- Purpose: keep air out of a gas trap's tube connection during shipping and a year in store. The user then throws it away.
- Datum: the mouth plane of the brass connection. From there a cone narrows inward at 20° a side, from 5.2 mm to a 3.27 mm socket.
- A bought nut presses the plug in. Its end wall is 1.8 mm thick with a 3.3 mm hole, and the wall's inner face must stop 2.5 to 6 mm outside the datum for the thread to hold.
- Once unscrewed, the nut is reused for the tube, so the plug must leave through the nut's threaded end, 6.7 mm at the core.
- The nut is tightened to 2 N m, about 1.3 kN. Gas inside may reach 17 bar.
- No rubber; it must seal even if slightly tilted.
- 8,000 a year, as cheaply as possible.

A ball in a cone touches on a full circle even when tilted, so the nose is a 4.4 mm ball. It seats on a ring 4.4 × cos 20° = 4.1 mm across, 1.5 mm below the mouth. Gas at 17 bar pushes on that ring with 23 N, far below the nut's 1.3 kN.

The nut bears on a 6 mm collar, which passes the 6.7 mm thread core. The collar's outer face sits 4.3 mm outside the mouth, inside the range allowed, and its underside clears the mouth by 1.8 mm, so all the force reaches the ball. Pressure under the nut is 1,260 N over 14.3 mm², or 88 MPa.

A 3.1 mm stem centres the plug in the nut's 3.3 mm hole and stands 1.7 mm proud, so a finger can push it loose.

Brass C260 wire heads well cold. The shape has no undercut, the collar's edges are rounded 0.3 mm, and the nose is coined smooth in a polished cup.

CAD program (build123d, mm):

```python
"""Plug. The nut presses its nose on a narrow ring of the fitting's cone; unscrewed, the nut lets it drop out of its mouth.

Z = 0 is the centre of the ball, 0.7 mm inside the connection's mouth plane when seated; +Z points outward, to the stem."""

from build123d import *

EDGE_BREAK = 0.3
PLUG_BALL_D, PLUG_NECK_L = 4.4, 2.5
PLUG_COLLAR_D, PLUG_COLLAR_L = 6, 2.5  # passes the core of the nut's thread
PLUG_STEM_D, PLUG_STEM_L, PLUG_END_R = 3.1, 3.5, 0.8
PLUG_SHOULDER = PLUG_NECK_L + PLUG_COLLAR_L
ON_BASE = (Align.CENTER, Align.CENTER, Align.MIN)

with BuildPart() as plug:
    with Locations((0, 0, PLUG_NECK_L)):
        Cylinder(PLUG_COLLAR_D / 2, PLUG_COLLAR_L, align=ON_BASE)
    fillet(plug.edges().filter_by(GeomType.CIRCLE), EDGE_BREAK)
    Cylinder(PLUG_STEM_D / 2, PLUG_SHOULDER + PLUG_STEM_L, align=ON_BASE)
    fillet(plug.edges().sort_by(Axis.Z)[-1], PLUG_END_R)
    Cylinder(PLUG_BALL_D / 2, PLUG_NECK_L, align=ON_BASE)
    Sphere(PLUG_BALL_D / 2)

result = plug.part
```
